One shaft carries a servo motor's rotor, output and encoder. Positions run along the axis from the mounting face, rearward positive, in mm.

- Output: 19 k6 from −35 to −5, then a 24 mm shoulder; 6 x 6 x 25 key flush with the tip; M6 thread in the end.
- Lip seal for 24 mm, within −4 to 2.
- Front bearing, 25 bore, 6 to 18, fixed both ways. It goes on from the front; a 25 x 1.2 snap ring is available.
- Rotor cores, 24 bore, 32.5 to 76.5, slid on from the rear and bonded; an inward key 6 wide and 1.3 high drives them.
- Rear bearing, 15 bore, 94 to 105, from the rear.
- Encoder hub: 1:10 taper, 9 to 8 diameter, 115 to 125, drawn on by a central M4 screw.
- 400 N radially at −20, 150 N axially, 3.8 N m, 4,000 rpm.
- 30,000 a year.

The interfaces nearly fix the diameters, and stress stays low: at the 18.4 mm relief by the output shoulder, 400 N × 15 mm gives 10 MPa. C45 is strong enough, turned from bar on a centre and ground at the output end, journals, seal track, core seat and taper. But it is too soft under the seal: at 4,000 rpm the 24 mm track passes the lip at 5 m/s, and untreated C45, below 20 HRC, would wear into a groove. The track must be induction-hardened to 55 HRC before it is ground.

A 29 mm collar in the middle is the stop for both sides. The front bearing bears on its front face and is locked by the snap ring in a 1.3 mm groove; the cores bear on its rear face. From there the shaft steps down to each end, so everything slides on.

The journals are 25.006 and 15.006 mm for a light press. The core seat is 23.94 mm, so punched bores slide on with 0.06 mm of play. Its keyway, 6.06 mm wide and 1.5 mm deep, is open to the rear.

Reliefs 2 mm wide at the shoulders let the grinding wheel run out. The output keyway is 5.97 mm wide and grips its key.

CAD program (OpenSCAD, mm):

```openscad
// Shaft.

$fn = 96;
eps = 0.01;

PILOT_H = 4;
SEAL_W = 6;
LEAD_IN = 0.5;
FRONT_BORE = 25;
FRONT_W = 12;
FRONT_Y = 6;
KEEPER_Y = FRONT_Y + FRONT_W;
REAR_BORE = 15;
REAR_W = 11;
REAR_Y = 94;
SHAFT_D = 19;
SHAFT_TIP = -35;
SHAFT_USE = 30;
KEY_W = 6;
KEY_L = 25;
KEY_DEPTH = 3.5;
SHAFT_OVER = 0.008;  // the middle of k6
KEY_GRIP = 0.03;  // the middle of the keyway's P9
END_TAP = 16;
END_CENTRE_D = 9.6;
TRACK_D = 24;  // under the seal; its front end is the square shoulder for the hub that the user fits on the output
BEARING_GRIP = 0.006;  // the middle of k5
SNAP_D = 24.4;
SNAP_GROOVE = 1.3;
COLLAR_D = 29;
NECK_D = 20;
STUB_D = 12;
CORE_BORE = 24;
CORE_PLAY = 0.06;  // the punched bores slide on unstrained; a key drives them, and retaining compound holds them
CORE_KEYWAY_W = 6.06;
CORE_KEYWAY_DEPTH = 1.5;
RELIEF_W = 2;
RELIEF_DEPTH = 0.3;
// 1:10 encoder taper
TAPER_D0 = 9;
TAPER_D1 = 8;
TAPER_Y0 = 115;
TAPER_Y1 = 125;
TAIL_TAP = 10;
TAIL_CENTRE_D = 5.5;
SHEET_T = 0.5;
SHEETS = 88;
STACK_Y0 = 32.5;
STACK = SHEETS * SHEET_T;
STACK_Y1 = STACK_Y0 + STACK;
PITCH = [[2.5, 0.45], [3, 0.5], [4, 0.7], [5, 0.8], [6, 1]];  // ISO 261 coarse threads

function lean(depth, angle) = depth * tan(angle);

function drill_depth(d, depth) = depth + 2 * lookup(d, PITCH);

// A blind tapped hole from z = 0 down.
module tapped(d, depth) {
    core = (d - lookup(d, PITCH)) / 2;
    floor_z = -drill_depth(d, depth);
    rotate_extrude()
        polygon([[0, eps], [d / 2, eps], [d / 2, -depth], [core, -depth],
                 [core, floor_z], [0, floor_z - lean(core, 20)]]);
}

// A 60 degree centre, d wide at z = 0.
module centre(d) {
    h = lean(d / 2, 60);
    translate([0, 0, -h])
        cylinder(h = h + eps, r1 = 0, r2 = (h + eps) / tan(60));
}

SEAL_Y1 = SEAL_W - PILOT_H;
SHAFT_END_R = (SHAFT_D + SHAFT_OVER) / 2;
FRONT_JOURNAL_R = (FRONT_BORE + BEARING_GRIP) / 2;
REAR_JOURNAL_R = (REAR_BORE + BEARING_GRIP) / 2;
CORE_SEAT_R = (CORE_BORE - CORE_PLAY) / 2;
STEP_Y = SHAFT_TIP + SHAFT_USE;
JOURNAL_END = REAR_Y + REAR_W + 1;

// Profiles as [radius, y], from the tip to the tail.
SHAFT_FRONT = [
    [SHAFT_END_R - 0.8, SHAFT_TIP], [SHAFT_END_R, SHAFT_TIP + 0.8],
    [SHAFT_END_R, STEP_Y], [TRACK_D / 2 - LEAD_IN, STEP_Y], [TRACK_D / 2, STEP_Y + 1],
    [TRACK_D / 2, SEAL_Y1], [FRONT_JOURNAL_R, SEAL_Y1 + 1], [FRONT_JOURNAL_R, KEEPER_Y],
    [COLLAR_D / 2 - 0.3, KEEPER_Y], [COLLAR_D / 2, KEEPER_Y + 0.3], [COLLAR_D / 2, STACK_Y0]
];
SHAFT_REAR = [
    [CORE_SEAT_R, STACK_Y0], [CORE_SEAT_R, STACK_Y1 + 0.5],
    [CORE_SEAT_R - LEAD_IN, STACK_Y1 + 2], [NECK_D / 2, STACK_Y1 + 2],
    [NECK_D / 2, REAR_Y - 0.3], [NECK_D / 2 - 0.3, REAR_Y],
    [REAR_JOURNAL_R, REAR_Y], [REAR_JOURNAL_R, JOURNAL_END - 1],
    [REAR_JOURNAL_R - LEAD_IN, JOURNAL_END], [STUB_D / 2, JOURNAL_END],
    [STUB_D / 2, TAPER_Y0 - RELIEF_W - 1.5], [TAPER_D0 / 2, TAPER_Y0 - RELIEF_W],
    [TAPER_D0 / 2, TAPER_Y0], [TAPER_D1 / 2, TAPER_Y1]
];
// [floor radius, y, width]
SHAFT_GROOVES = [
    [SHAFT_D / 2 - RELIEF_DEPTH, STEP_Y - RELIEF_W, RELIEF_W],
    [SNAP_D / 2, FRONT_Y - SNAP_GROOVE, SNAP_GROOVE],
    [FRONT_BORE / 2 - RELIEF_DEPTH, KEEPER_Y - RELIEF_W, RELIEF_W],
    [CORE_BORE / 2 - RELIEF_DEPTH, STACK_Y0, RELIEF_W],
    [REAR_BORE / 2 - RELIEF_DEPTH, REAR_Y, RELIEF_W]
];

module shaft_profile() {
    difference() {
        polygon(concat([[0, SHAFT_TIP]], SHAFT_FRONT, SHAFT_REAR, [[0, TAPER_Y1]]));
        for (g = SHAFT_GROOVES)
            translate([g[0], g[1]])
                square([1, g[2]]);
    }
}

// DIN 6885 form AB: square at the shaft's tip, round at the other end.
module key_outline(width) {
    hull() {
        translate([-width / 2, SHAFT_TIP - 1])
            square([width, 1]);
        translate([0, SHAFT_TIP + KEY_L - width / 2])
            circle(d = width);
    }
}

difference() {
    rotate([-90, 0, 0])
        rotate_extrude()
            shaft_profile();

    translate([0, 0, SHAFT_D / 2 - KEY_DEPTH])
        linear_extrude(KEY_W)
            key_outline(KEY_W - KEY_GRIP);

    // keyway of the cores, open to the rear
    translate([0, 0, CORE_BORE / 2 - CORE_KEYWAY_DEPTH])
        linear_extrude(KEY_W)
            hull()
                for (y = [STACK_Y0, STACK_Y1 + 2])
                    translate([0, y])
                        circle(d = CORE_KEYWAY_W);

    translate([0, SHAFT_TIP, 0])
        rotate([90, 0, 0]) {
            tapped(6, END_TAP);
            centre(END_CENTRE_D);
        }

    translate([0, TAPER_Y1, 0])
        rotate([-90, 0, 0]) {
            tapped(4, TAIL_TAP);
            centre(TAIL_CENTRE_D);
        }
}
```
